- Closes the middle bay of a shaking table's welded aluminium shell from below.
- Datum: the table's centre, at the deck's underside.
- Three tubes of 170 diameter stand on a radius of 420, 120° apart. They reach 330 below the deck.
- Three webs, 15 thick, join the tubes and reach 313.5 below the deck. The floor must lie between them, close to their lower edges, where it can be welded from outside.
- The bay is vented through windows in the webs.
- It shakes with the table, at up to 100 Hz and 9 g, and must not drum.
- It is also part of the shell's lower side, and shares the table's bending. The deck, 40 thick, bears up to 66.7 kN, and rests on three bosses at a radius of 795, each opposite the middle of a web.
- 20 needed a year.

The bay is level, so the floor is one flat triangle with the corners cut out round the tubes. It is laser-cut from 6061-T6, which welds to the webs.

Thickness follows from the shaking. The plate fits in a circle of 690 mm. A clamped disc of that size in 10 mm aluminium rings at about 210 Hz, twice the highest frequency, so the floor needs no ribs.

The web faces stand 202.5 mm from the centre. Edges at that distance would leave no gap, and the floor wouldn't drop in if the welded webs stood slightly too close: each straight edge stands back by 1 mm, at 201.5 mm. Webs that stand too close bring the tubes in with them, and twice as far, as the tubes stand at twice the webs' distance from the centre. With less than 2 mm round each tube the notches would jam first, so they have a radius of 87 mm; the bead round the tube still bridges that gap. Each straight edge is then about 554 mm long.

Its underside lies 311.5 mm below the deck, 2 mm above the webs' lower edges, so the seams are open to the torch once the table lies upside down. But that ledge would hold a fillet of only 2 mm, which is too weak. A third of the deck's load, 22.2 kN, acts 585 mm outside a web and bends the shell by 13 kN m; over its depth of 327 mm that makes up to 40 kN across an edge, or about 50 MPa in a throat of 1.4 mm, at every shake. So the straight edges are milled to a bevel of 50° from below, down to a land of 2 mm, and welded through: then it is 7 MPa. The floor has no hole of its own, as the windows let the air out.

The part in build123d (millimetres):

```python
"""Keel floor. The origin lies on one tube's axis, at the middle of the plate's thickness: 420 from the table's centre along +x,
and 306.5 below the deck's underside. z is up. The heights among the constants count from the ground, with the deck's underside at 1269.5."""

import math
from collections import namedtuple
from build123d import *

UP_R = 795
POST_D = 110
KEEL_D = 170
KEEL_R = 420
BOSS_D = 450
RIM_X, RIM_Y, SIDE_POST_X = 975, 795, -185
WALL_T = 15
RIB_T = 20
SKIN_T = 8
BOSS_PLATE_T, CHEEK_T, BOSS_SKIN_T = 20, 20, 15
WEB_T = 15
VENT_D = 12
SKIN_LOW, SKIN_HIGH, FLOOR_Z, FLOOR_T = 973, 1173, 958, 10  # undersides
NEAR_CHEEK_LIFT = 11  # at its boss; the plate then ends under the deck
SKIN_VENTS = {"Side skin": (95, -75), "Boss skin": (60, -331)}
EDGE_GAP = 1  # between the floor and a web, as the welded webs may stand too close
NOTCH_GAP = 2  # between the floor and a tube: the tubes come in twice as far as the webs
BEVEL, LAND = 50, 2  # the straight edges are bevelled from below by this angle off square, down to this land, and welded through
X = Vector(1, 0, 0)
Z = Vector(0, 0, 1)


def turned(angle, out, side=0, z=0):
    """A point that lies out along the given direction, and to its left."""
    return Vector(out, side, z).rotate(Axis.Z, angle)


NODES = {"keel": (turned(0, KEEL_R), KEEL_D), "side keel": (turned(-120, KEEL_R), KEEL_D), "far keel": (turned(120, KEEL_R), KEEL_D),
         "side boss": (turned(-60, UP_R), BOSS_D), "end boss": (turned(180, UP_R), BOSS_D),
         "side tee": (turned(-60, KEEL_R / 2), WEB_T), "end tee": (turned(180, KEEL_R / 2), WEB_T),
         "end post": (Vector(RIM_X, 0), POST_D), "near corner": (Vector(RIM_X, -RIM_Y), POST_D),
         "side post": (Vector(SIDE_POST_X, -RIM_Y), POST_D), "far corner": (Vector(-RIM_X, -RIM_Y), POST_D)}  # place, diameter
Skin = namedtuple("Skin", "corners webs rounds slope thickness")  # webs: the thickness of what each edge meets; slope: three points of its underside


def node(name, z=0):
    return NODES[name][0] + Z * z


def rim(name, toward, z=0):
    return node(name, z) + (node(toward) - node(name)).normalized() * NODES[name][1] / 2


def sloping(low, first, second, webs, rounds):
    corners = [node(low, SKIN_LOW), first + Z * SKIN_HIGH, second + Z * SKIN_HIGH]
    return Skin(corners, webs, (low, *rounds), corners, SKIN_T)


def cheek(keel, boss, post, lift=0):
    """One flat plate, with no kink: it runs on uphill until it meets the wall."""
    return Skin([node(keel), node(boss), node(post)], (BOSS_PLATE_T, BOSS_PLATE_T, RIB_T), (keel, boss, post),
                [node(keel, SKIN_LOW), rim(boss, keel, SKIN_HIGH + lift), node(post, SKIN_HIGH)], CHEEK_T)


SKINS = {"End skin": sloping("keel", node("end post"), node("near corner"), (RIB_T, WALL_T, RIB_T), ("end post", "near corner")),
         "Side skin": sloping("side keel", node("side post"), node("far corner"), (RIB_T, WALL_T, RIB_T), ("side post", "far corner")),
         "Near cheek": cheek("keel", "side boss", "near corner", NEAR_CHEEK_LIFT), "Side cheek": cheek("side keel", "side boss", "side post"),
         "Far cheek": cheek("side keel", "end boss", "far corner"),
         "Boss skin": Skin([node("keel"), node("side tee"), node("side boss")], (WEB_T, BOSS_PLATE_T, BOSS_PLATE_T), ("keel", "side boss"),
                           [node("keel", SKIN_LOW), node("side tee", SKIN_LOW), rim("side boss", "side tee", SKIN_HIGH)], BOSS_SKIN_T),
         "Keel floor": Skin([node(name) for name in ("keel", "side keel", "far keel")], (WEB_T,) * 3, ("keel", "side keel", "far keel"),
                            [node(name, FLOOR_Z) for name in ("keel", "side keel", "far keel")], FLOOR_T)}


def skin_plane(skin):
    a, b, c = skin.slope
    normal = (b - a).cross(c - a).normalized()
    normal *= math.copysign(1, normal.Z)
    return Plane(a + normal * skin.thickness / 2, x_dir=Z - normal * normal.Z if normal.Z < 0.999 else X, z_dir=normal)


name = "Keel floor"

skin = SKINS[name]
plane = skin_plane(skin)
plan = [Vector(p.X, p.Y) for p in skin.corners]
fences = []
for k, web in enumerate(skin.webs):
    inward = Z.cross(plan[(k + 1) % 3] - plan[k]).normalized()
    inward *= math.copysign(1, inward.dot(plan[k - 1] - plan[k]))
    fences.append(Plane(plan[k] + inward * (web / 2 + EDGE_GAP + abs(plane.z_dir.dot(inward)) * skin.thickness / 2), z_dir=inward))
corners = [plane.to_local_coords(fences[k].intersect(fences[k - 1]).intersect(plane)) for k in range(3)]
if (corners[1] - corners[0]).cross(corners[2] - corners[0]).Z < 0:
    corners.reverse()
lean = math.sqrt(max(0, 1 - plane.z_dir.Z ** 2)) * skin.thickness / 2
with BuildPart() as plate:
    with BuildSketch() as blank:
        Polygon(*[(p.X, p.Y) for p in corners], align=None)
        for round_ in skin.rounds:
            centre, radius = plane.to_local_coords(Axis(node(round_), Z).intersect(plane)), NODES[round_][1] / 2 + NOTCH_GAP + lean / 4
            with Locations((centre.X, centre.Y)):
                if lean > 0.01:
                    Ellipse((radius + lean) / plane.z_dir.Z, radius, mode=Mode.SUBTRACT)
                else:
                    Circle(radius, mode=Mode.SUBTRACT)
        if name in SKIN_VENTS:
            with Locations(SKIN_VENTS[name]):
                Circle(VENT_D / 2, mode=Mode.SUBTRACT)
    extrude(blank.faces().sort_by(SortBy.AREA)[-1], amount=skin.thickness / 2, both=True)
    for k in range(3):  # the bevels; the corners run anticlockwise
        inward = Z.cross(corners[k] - corners[k - 1]).normalized()
        kept = (inward + Z * math.tan(math.radians(BEVEL))).normalized()
        split(bisect_by=Plane(corners[k] + Z * (skin.thickness / 2 - LAND), z_dir=kept))

result = plate.part
```
